The hollow iron foot of a robot arm needs a cover underneath that keeps out dust and spray and carries two cable clamps on its upper side. Measured from the foot's centre, the recess for it is 272 mm across and 9.2 mm deep, around a 240 mm opening, with six evenly spaced M5 threads on a 256 mm circle, the first of them on the +x axis, and a sponge gasket that is squeezed to 1.2 mm; the clamps stand at (−80, 68) and (−92, −25) and each is held by one M6 screw from above. Nothing may reach the floor, which is level with the recess's mouth, and 600 are needed a year.

A flat disc is enough, so it is laser-cut from 2 mm galvanised sheet, with no tooling and no later coating. At 270 mm across it has 1 mm of play all round in the recess, and overlaps the opening by 15 mm for the gasket.

With the gasket at 1.2 mm, the underside lies 9.2 − 1.2 − 2 = 6 mm above the floor. That leaves room for low screw heads. The six holes are 5.5 mm for M5.

The clamps' screws come from above, and nobody can hold a nut below once the plate is up. Two 8.7 mm holes therefore take pressed-in M6 nuts, fitted before the plate goes in.

The model, in CadQuery:

```python
"""Floor plate."""

import cadquery as cq

CLEAR = {5: 5.5}

SHEET = 2
FLOOR_PLATE_Z = 6
FLOOR_SEAT = 272
BASE_CLAMPS = [(-80, 68), (-92, -25)]
FLOOR_PLATE, CLINCH_HOLE = FLOOR_SEAT - 2, 8.7

plate = (
    cq.Workplane("XY", origin=(0, 0, FLOOR_PLATE_Z))
    .circle(FLOOR_PLATE / 2)
    .extrude(SHEET)
)

plate = (
    plate.copyWorkplane(cq.Workplane("XY", origin=(0, 0, FLOOR_PLATE_Z + SHEET)))
    .polarArray(128, 0, 360, 6)
    .hole(CLEAR[5])
)

plate = (
    plate.copyWorkplane(cq.Workplane("XY", origin=(0, 0, FLOOR_PLATE_Z + SHEET)))
    .pushPoints(BASE_CLAMPS)
    .hole(CLINCH_HOLE)
)

result = plate
```
